An emergency stop button that sticks out 40 mm gets torn off by the first door frame. We want ours sunk into the robot's wall, yet easy to hit with a palm and to twist free.

Datum: the button's axis and the wall's outer face.
- Wall: 1 mm steel with a 74 mm hole, painted after your part is fitted. Behind it there is room for 90 mm across.
- Button: needs a 22.3 mm hole in a flat seat, with a 45 mm collar on it. The head is 40 mm across and its top stands 40 mm above the seat. A nut goes on from behind.
- The head should stand out 5 to 10 mm; the charging contacts on the same wall stand out 11 and must touch first.

Allow a slap of 300 N. The robot has two of these, so 400 a year.

The part is a round dish, so it is spun from a flat blank over a simple former; 400 a year wouldn't repay a press tool. It is 1 mm DC01, like the wall, so the two weld evenly and take the same paint.

The depth follows from the button. The seat lies 30 mm below the flange and the wall adds 1, so the head stands 40 - 31 = 9 mm out, behind the contacts' 11.

The floor is 52 mm across, which leaves the 45 mm collar clear of the corner radius. The side opens to 68 mm at the mouth, giving fingers 12 to 14 mm round the head for twisting. Inside radii of 3 mm let the sheet flow over the former.

The flange is 84 mm across and laps 5 mm behind the edge of the wall's hole, where it is welded. Its flat starts right at that 74 mm edge. The collar is a 1 mm plastic ring, too soft to spread a slap, so the load enters the floor at the rim of the button's body, 29.5 mm across. Taken as a flat ring held at that rim and at the 52 mm corner, the floor bends to about 95 MPa under 300 N; DC01 yields at 140 MPa or more, so it holds.

CAD program (build123d, mm):

```python
"""Stop well. Welded behind a wall. A stop button stands far enough out of it for a palm, and is not torn off by a door frame.
The origin is on the button's axis at its seat, 31 mm below the wall's outer face; z points out of the wall."""

import math
from build123d import *

SHELL_T = 1
WELL_FLOOR_D = 52
WELL_MOUTH_D = 68
WELL_FLANGE_D = 84
WELL_DEPTH = 30
WELL_R = 3
STOP_HOLE = 22.3


def near(vertices, *points):
    return [vertices.sort_by_distance((*point, 0))[0] for point in points]


def well_contour(behind=0):
    """A stop well's face (radius, z) from the hole to the flange's edge, or the line so far behind that face."""
    shift = behind * math.tan(math.atan2(WELL_DEPTH, (WELL_MOUTH_D - WELL_FLOOR_D) / 2) / 2)
    return [(STOP_HOLE / 2, -behind), (WELL_FLOOR_D / 2 + shift, -behind), (WELL_MOUTH_D / 2 + shift, WELL_DEPTH - behind),
            (WELL_FLANGE_D / 2, WELL_DEPTH - behind)]


face, rear = well_contour(), well_contour(SHELL_T)
with BuildPart() as well:
    with BuildSketch(Plane.XZ) as section:
        Polygon(*rear, *reversed(face), align=None)
        fillet(near(section.vertices(), face[1], rear[2]), WELL_R)
        fillet(near(section.vertices(), rear[1], face[2]), WELL_R + SHELL_T)
    revolve(axis=Axis.Z)

result = well.part
```
